A push-pull rod on a robot hangs on a crank by one pin, supported at one end only. This is that pin.

Take the middle of the rod's bearing as zero. The bearing is 20 mm in the bore and 20.6 mm wide, and its inner ring must be clamped. A loose 6 mm spacer lies between ring and crank, so the crank's face is at 16.3 mm. From there the crank has a 20 mm H7 bore, 25 mm deep. An 11 mm hole continues from its bottom to a screw-head seat, 12.7 mm further on. On the free side the rod's eye ends 14 mm from zero, and nothing should stand out beyond it.

Force reaches 15.8 kN across the pin, in either direction. The joint must come apart for a bearing change. Build rate is 1,500 robots a year, one pin each.

The pin is a cantilever, loaded 16.3 mm from the crank's face. There 15.8 kN gives 258 N·m, or 32 × 258,000/(π × 20³) = 328 MPa in a solid 20 mm section. That calls for heat-treated 42CrMo4, turned from bar and ground on its seat.

A 27 mm head, 3.7 mm thick, bears on the inner ring and ends flush with the rod's eye. An M10 screw from behind the crank draws the pin in and clamps ring, spacer and crank together. The pin goes 23.7 mm into the 25 mm bore. The 1.3 mm left over ensures that the head clamps before the pin reaches the bottom.

The M10 thread is 18 mm deep. Its drilled hole, point included, ends about 1 mm inside the crank's face, so the most loaded section stays solid. The seat is 20.01 mm, which leaves hardly any play under the reversing load. Taking out the screw frees the joint.

CAD program (CadQuery, mm):

```python
"""Crank pin, along z. Zero is the middle of the rod's bearing; the crank lies toward -z, the head toward +z."""

import math
import cadquery as cq

SEAT = 0.01
LEAD_IN = 0.5
PITCH = 1.5  # M10
ROD_BEARING_BORE, ROD_BEARING_WIDTH = 20, 20.6  # 3204
ROD_HALF = 14
START = -40
HEAD_D = 27
SHOULDER = ROD_BEARING_WIDTH / 2


def drill_point(d):
    return d / 2 * math.tan(math.radians(20))


# draw screw
d, deep = 10, 18
core, drilled = d - PITCH, deep + 2 * PITCH
draw_screw = (
    cq.Workplane("XZ", origin=(0, 0, START))
    .polyline([
        (0, 0),
        (d / 2, 0),
        (d / 2, deep),
        (core / 2, deep),
        (core / 2, drilled),
        (0, drilled + drill_point(core)),
    ])
    .close()
    .revolve(360, (0, 0), (0, 1))
)

head = (
    cq.Workplane("XY", origin=(0, 0, SHOULDER))
    .circle(HEAD_D / 2)
    .extrude(ROD_HALF - SHOULDER)
    .edges("%CIRCLE")
    .chamfer(LEAD_IN)
)

result = (
    cq.Workplane("XY", origin=(0, 0, START))
    .circle((ROD_BEARING_BORE + SEAT) / 2)
    .extrude(SHOULDER - START)
    .faces("<Z")
    .edges()
    .chamfer(LEAD_IN)
    .union(head)
    .cut(draw_screw)
)
```
